Inside a gearbox, one shaft takes torque from a bevel wheel and passes it to the output wheel at 4.4:1. Positions are along its axis from the midpoint between its bearings.

- Bearings: two taper rollers, bore 15 mm, cones 13 wide, inner faces at -34.5 and +34.5.
- Bevel wheel: bore 20, hub from +13 to +34.5, 6 x 6 x 18 key. The shaft is pushed through it from the negative side, and the bearing at +34.5 must clamp the hub.
- Output wheel: 53 teeth, normal module 2, pressure angle 20°, 11° right-hand helix, shift -0.3, 35 wide, centred at -10, axis 66.217 mm away.
- It enters through a 42 mm bore.
- Torque 91 Nm at peaks, reversing, about 158 rpm; splash oil.
- Teeth cannot be finished after hardening.
- Yearly need: 3,000.

The centre distance leaves 12 teeth for this shaft, with a root diameter of only 20.6 mm. A separate pinion on even a 15 mm keyed seat would have 0.5 mm of metal over its keyway, so the teeth are cut in the shaft itself. It is turned from 16MnCr5, hobbed, carburised, and ground on its seats.

A profile shift of +0.3 keeps twelve teeth from being undercut; about 0.26 is the least that does. The teeth are 42 mm long and overlap the mating wheel at both ends. Beside them the shaft drops to 20.5 mm, just under the roots, so the hob can run out.

The end of the teeth at +13 is the bevel wheel's shoulder. The wheel's seat is 20.04 mm for a press fit, after a 19.96 mm pilot on which the key is found first. That step stops at +34, half a millimetre short, so the bearing presses on the hub and not on the shaft.

The part in FreeCAD (millimetres):

```python
"""Cross shaft."""

from math import acos, atan, cos, degrees, isclose, pi, radians, sin, sqrt, tan
import FreeCAD as App
import Part
from FreeCAD import Vector

SLIP = 0.04
SNUG = 0.01
TIGHT = 0.04
EDGE, RAMP, CENTRE_HOLE = 0.5, 1, 3  # chamfer on turned edges; slope from a pilot up to its seat; depth of a centre hole
RELIEF, CORNER = 1, 0.8  # relief grooves DIN 509 E 1 x 0.2: radius; height over the seat, which a hub's chamfer clears
GROOVE = RELIEF + sqrt(RELIEF**2 - CORNER**2)  # length of a relief groove along its seat
CROSS_PINION = dict(module=2, teeth=12, shift=0.3, helix=-11, width=42)
PRESSURE_ANGLE, BACKLASH = 20, 0.08  # backlash: taken off each tooth


def pitch_radius(gear):
    return gear["module"] * gear["teeth"] / cos(radians(gear["helix"])) / 2


def tip_radius(gear):
    return pitch_radius(gear) + gear["module"] * (1 + gear["shift"])


B30302 = (15, 42, 14.25, 13, 11)
KEY6 = (6, 6, 18, 3.5, 2.8)
CROSS_BEARING_X, BEVEL_SEAT, BEVEL_HUB_X, CROSS_COLLAR = 34.5, 20, 13, 20.5
CROSS_PINION_X = BEVEL_HUB_X - CROSS_PINION["width"] / 2


def polar(radius, angle):
    return Vector(radius * cos(angle), radius * sin(angle), 0)


def turned(profile):
    """The solid of a closed profile of (radius, z) about Z."""
    points = [Vector(r, 0, z) for r, z in profile]
    face = Part.Face(Part.makePolygon(points + points[:1]))
    return face.revolve(Vector(0, 0, 0), Vector(0, 0, 1), 360)


def stepped(start, steps):
    """A shaft's outside as (radius, z), from steps of (diameter, z at which it ends)."""
    def corner(d, beside):
        """Where a step meets its neighbour, as (radius, distance into the step)."""
        r = d / 2
        if beside < d - 1:
            return [(r - EDGE, 0), (r, EDGE)]
        if beside > d + 2 * (CORNER + EDGE):
            return [(r + CORNER, 0), (r, GROOVE)]
        return [(r, RAMP if d < beside < d + 1 else 0)]

    points, sizes = [], [0, *(step[0] for step in steps), 0]
    for (d, end), before, after in zip(steps, sizes, sizes[2:]):
        points += [(r, start + z) for r, z in corner(d, before)] + [(r, end - z) for r, z in corner(d, after)[::-1]]
        start = end
    return list(dict.fromkeys(points))


def side(a, b):
    """One side of a shaft's outline: a relief groove at the foot of a shoulder, a straight line elsewhere."""
    first, last = Vector(a[0], 0, a[1]), Vector(b[0], 0, b[1])
    if isclose(abs(a[0] - b[0]), CORNER) and isclose(b[1] - a[1], GROOVE):
        z = a[1] + RELIEF if a[0] > b[0] else b[1] - RELIEF
        bottom = Vector(min(a[0], b[0]) + CORNER - RELIEF, 0, z)
        return Part.Arc(first, bottom, last).toShape()
    return Part.LineSegment(first, last).toShape()


def shaft(profile):
    """A shaft with its relief grooves, and a 60 degree centre hole in each end."""
    start, end, r = profile[0][1], profile[-1][1], CENTRE_HOLE * tan(radians(30))
    points = [(0, start + CENTRE_HOLE), (r, start), *profile, (r, end), (0, end - CENTRE_HOLE)]
    edges = [side(a, b) for a, b in zip(points, points[1:] + points[:1])]
    return Part.Face(Part.Wire(edges)).revolve(Vector(0, 0, 0), Vector(0, 0, 1), 360)


def ring(inside, outside, length):
    return turned([(inside / 2, 0), (outside / 2, 0), (outside / 2, length), (inside / 2, length)])


def on_shaft(d, z, key):
    """Where a key lies in its shaft: the middle of its underside."""
    return App.Placement(Vector(d / 2 - key[3], 0, z), App.Rotation(Vector(0, 1, 0), 90))


def helical_teeth(gear):
    """An involute helical gear about z = 0, where a tooth points along +X."""
    module, teeth, helix = gear["module"], gear["teeth"], radians(gear["helix"])
    pitch, tip = pitch_radius(gear), tip_radius(gear)
    root, pressure = tip - 2.25 * module, atan(tan(radians(PRESSURE_ANGLE)) / cos(helix))
    base = pitch * cos(pressure)
    at_pitch = (pi / 2 + 2 * gear["shift"] * tan(radians(PRESSURE_ANGLE))) / teeth - BACKLASH / 2 / pitch

    def half_tooth(r):
        roll = acos(min(base / r, 1))
        return at_pitch + tan(pressure) - pressure - tan(roll) + roll

    low = root + 0.3 * module
    flank = [(root, half_tooth(low) + 0.22 * module / root)] + [(r, half_tooth(r)) for r in (low + (tip - low) * k / 4 for k in range(5))]
    twist = gear["width"] * tan(helix) / pitch
    up = [polar(r, -a) for r, a in flank]
    down = [polar(r, a) for r, a in reversed(flank)]
    rising, falling = Part.BSplineCurve(), Part.BSplineCurve()
    rising.interpolate(up)
    falling.interpolate(down)
    tooth = [
        rising.toShape(),
        Part.Arc(up[-1], Vector(tip, 0, 0), down[0]).toShape(),
        falling.toShape(),
        Part.LineSegment(down[-1], polar(root, 2 * pi / teeth - flank[0][1])).toShape(),
    ]
    edges = [edge.rotated(Vector(0, 0, 0), Vector(0, 0, 1), 360 * k / teeth - degrees(twist) / 2) for k in range(teeth) for edge in tooth]
    bottom = Vector(0, 0, -gear["width"] / 2)
    section = Part.Wire(edges).translated(bottom)
    spine = Part.Wire([Part.makeLine(bottom, Vector(0, 0, gear["width"] / 2))])
    guide = Part.makeHelix(2 * pi * gear["width"] / abs(twist), gear["width"], 1, 0, twist < 0).translated(bottom)
    sweep = Part.BRepOffsetAPI.MakePipeShell(spine)
    sweep.setAuxiliarySpine(guide, True, 0)
    sweep.add(section)
    sweep.build()
    sweep.makeSolid()
    return sweep.shape()


def tip_chamfers(gear):
    """What the chamfers take from both ends of a pinion's teeth."""
    tip, half = tip_radius(gear), gear["width"] / 2
    return [turned([(tip - 2 * EDGE, way * (half + EDGE)), (tip + EDGE, way * (half + EDGE)), (tip + EDGE, way * (half - 2 * EDGE))]) for way in (-1, 1)]


def pilot_end(seat, toward):
    """A hub comes on from the side toward, over a slip-fit pilot; its seat begins to grip here, once the key's flanks have entered."""
    _, z, key = seat
    return z + toward * ((key[2] - key[0]) / 2 - RAMP)


CROSS_END = CROSS_BEARING_X + B30302[3]
CROSS_KEY = (BEVEL_SEAT, BEVEL_HUB_X + 11, KEY6)
CROSS_PROFILE = stepped(-CROSS_END, [
    (B30302[0] + SNUG, -CROSS_BEARING_X), (CROSS_COLLAR, BEVEL_HUB_X - CROSS_PINION["width"]), (2 * tip_radius(CROSS_PINION), BEVEL_HUB_X),
    (BEVEL_SEAT + TIGHT, pilot_end(CROSS_KEY, 1)), (BEVEL_SEAT - SLIP, CROSS_BEARING_X - EDGE), (B30302[0] + SNUG, CROSS_END)])


def make_key(key):
    r = key[0] / 2
    x = key[2] / 2 - r
    slot = Part.Wire([
        Part.LineSegment(Vector(-x, -r, 0), Vector(x, -r, 0)).toShape(),
        Part.Arc(Vector(x, -r, 0), Vector(x + r, 0, 0), Vector(x, r, 0)).toShape(),
        Part.LineSegment(Vector(x, r, 0), Vector(-x, r, 0)).toShape(),
        Part.Arc(Vector(-x, r, 0), Vector(-x - r, 0, 0), Vector(-x, -r, 0)).toShape(),
    ])
    return Part.Face(slot).extrude(Vector(0, 0, key[1]))


run = CROSS_PINION["width"] + 2 * EDGE
part = shaft(CROSS_PROFILE)
part = part.cut(ring(CROSS_COLLAR, B30302[1], run).translated(Vector(0, 0, CROSS_PINION_X - run / 2)))
pinion = helical_teeth(CROSS_PINION)
for chamfer in tip_chamfers(CROSS_PINION):
    pinion = pinion.cut(chamfer)
part = part.fuse(pinion.translated(Vector(0, 0, CROSS_PINION_X)))
part = part.cut(make_key(KEY6).transformed(on_shaft(*CROSS_KEY).toMatrix()))

result = part
Part.show(result)
```
